This link joins a robot's elbow to its wrist unit. It reaches into welded frames, so its middle should be slim, yet stiff.

- Datum: the rear joint face, on the link's axis. The front joint face lies 925 mm ahead and parallel.
- Rear: the elbow's round face is 196 mm across, with M10 threads at (±22, ±84) and (±84, ±22) and two 8 mm pins on a 172 mm circle at 45° and 225°.
- Front: four M10 threads on a 126 mm circle at 0, 90, 180 and 270°, and two 8 mm pins on it at 45° and 225°. The screws go in from the link's side.
- Motor leads pass through from end to end.
- Load in a hard stop: 20 kg centred 340 mm beyond the front face at 3 g, plus 180 N at 690 mm beyond it.
- Two places with M6 threads for cable holders.
- 300 a year.

Weight this far out loads every joint behind it, so the tube is A356, sand cast round a single core. At 300 a year a pattern pays and a die doesn't.

The slim part is 100 mm outside and 82 mm inside. At its rear end the hard stop gives 588 N × 0.985 m + 180 N × 1.335 m = 820 N m. Over a section modulus of 53,800 mm³ that is 15 MPa. The diameter is there for stiffness, and the bore gives the leads ample room.

The tube swells smoothly to a 196 mm flange, 20 mm thick, and to a 146 mm front end. Four notches at the front, 46 mm long and 28 mm wide, let a 30 mm M10 screw with its 10 mm head enter from the side. At the rear, the back of the flange is milled flat where the screw heads bear.

Both joint faces are milled in one clamping, which keeps them parallel. Two cast pads carry two M6 threads each.

The model, in CadQuery:

```python
"""Forearm tube."""

import math
import cadquery as cq

TAP_DRILL = {6: 5.0}
CLEARANCE = {10: 11.0}

PIN_D = 8
NOSE_R = 98
TUBE_L, TUBE_D, TUBE_BORE, TUBE_FLANGE, TUBE_NOSE_D, TUBE_CHAMFER = 925, 100, 82, 20, 146, 1.5
TUBE_OUTLINE = ((0, NOSE_R - TUBE_CHAMFER), (-TUBE_CHAMFER, NOSE_R), (-TUBE_FLANGE - 1.5, NOSE_R), (-TUBE_FLANGE - 3.5, 73), (-115, 72), (-165, 53),
                (-280, TUBE_D / 2), (-860, TUBE_D / 2), (-885, 56), (-912, TUBE_NOSE_D / 2), (-TUBE_L, TUBE_NOSE_D / 2))
TUBE_FRONT_PCD, TUBE_FRONT_T = 126, 14
TUBE_SEAT_Z = 74  # where the heads of the flange screws bear
NOTCH_Z, NOTCH_L, NOTCH_W, NOTCH_R = 54.5, 46, 28, 5.5
TUBE_PAD_XS = (-363, -756)
TUBE_PAD_Y = -54


def oblong(w, h, radius):
    return cq.Sketch().rect(w, h).vertices().fillet(radius)


def pad(top, w, h, radius, height, taper=3.0):
    """A boss with its top face at top, which widens toward its root."""
    grow = height * math.tan(math.radians(taper))
    root = oblong(w + 2 * grow, h + 2 * grow, radius + grow)
    return (
        cq.Workplane("XZ", origin=top)
        .placeSketch(oblong(w, h, radius), root.moved(cq.Location(cq.Vector(0, 0, -height))))
        .loft(ruled=True)
    )


def on_tube(point):
    return abs(math.hypot(point.y, point.z) - TUBE_D / 2) < 0.01


def blend(body, x, radius):
    """Rounds the corner between the tube and the pad at x."""
    return (
        body.edges()
        .filter(lambda e: abs(e.Center().x - x) < 20 and on_tube(e.startPoint()) and on_tube(e.endPoint()))
        .fillet(radius)
    )


half = (
    cq.Sketch()
    .polygon([(0, 0), *TUBE_OUTLINE, (-TUBE_L, 0), (0, 0)])
    .vertices(cq.selectors.BoxSelector((-890, 40, -1), (-100, 90, 1)))
    .fillet(40)
)
tube = cq.Workplane("XY").placeSketch(half).revolve(360, (0, 0, 0), (1, 0, 0))

for x in TUBE_PAD_XS:  # for a user's cable holders
    tube = tube.union(pad((x, TUBE_PAD_Y, 13), 20, 46, 9, 28, 5))
    tube = blend(tube, x, 3)

bore = [(10, 0), (10, 61), (-110, 61), (-162, 43), (-280, TUBE_BORE / 2), (-TUBE_L - 10, TUBE_BORE / 2), (-TUBE_L - 10, 0)]
tube = tube.cut(cq.Workplane("XY").polyline(bore).close().revolve(360, (0, 0, 0), (1, 0, 0)))

seat = (
    cq.Workplane("XY")
    .box(10, 2 * NOSE_R, 30, centered=(True, True, False))
    .edges("|Z").fillet(1)
    .translate((-TUBE_FLANGE - 5, 0, TUBE_SEAT_Z))
)
notch = (
    cq.Workplane("XY")
    .box(NOTCH_L, NOTCH_W, 30, centered=(True, True, False))
    .edges("|Z").fillet(NOTCH_R)
    .translate((TUBE_FRONT_T - TUBE_L + NOTCH_L / 2, 0, NOTCH_Z))
)
for angle in (0, 90, 180, 270):
    tube = tube.cut(seat.rotate((0, 0, 0), (1, 0, 0), angle))
    tube = tube.cut(notch.rotate((0, 0, 0), (1, 0, 0), angle))

# rear flange: screws and dowels
rear = cq.Workplane("YZ", origin=(-TUBE_FLANGE, 0, 0))
for a, b in ((44, 168), (168, 44)):
    tube = tube.cut(rear.rarray(a, b, 2, 2).circle(CLEARANCE[10] / 2).extrude(TUBE_FLANGE))
tube = tube.cut(cq.Workplane("YZ").polarArray(172 / 2, 45, 360, 2).circle(PIN_D / 2).extrude(-12))

# front flange: screws and dowels
front = cq.Workplane("YZ", origin=(-TUBE_L, 0, 0))
tube = tube.cut(front.polarArray(TUBE_FRONT_PCD / 2, 0, 360, 4).circle(CLEARANCE[10] / 2).extrude(TUBE_FRONT_T))
tube = tube.cut(front.polarArray(TUBE_FRONT_PCD / 2, 45, 360, 2).circle(PIN_D / 2).extrude(12))

# M6 threads in the pads, drilled four pitches deeper
pads = cq.Workplane("XZ", origin=(0, TUBE_PAD_Y, 0))
spots = [(x, z) for x in TUBE_PAD_XS for z in (0, 26)]
tube = tube.cut(pads.pushPoints(spots).circle(TAP_DRILL[6] / 2).extrude(-10))
tube = tube.cut(pads.pushPoints(spots).circle(6 / 2).extrude(-6))

result = tube
```
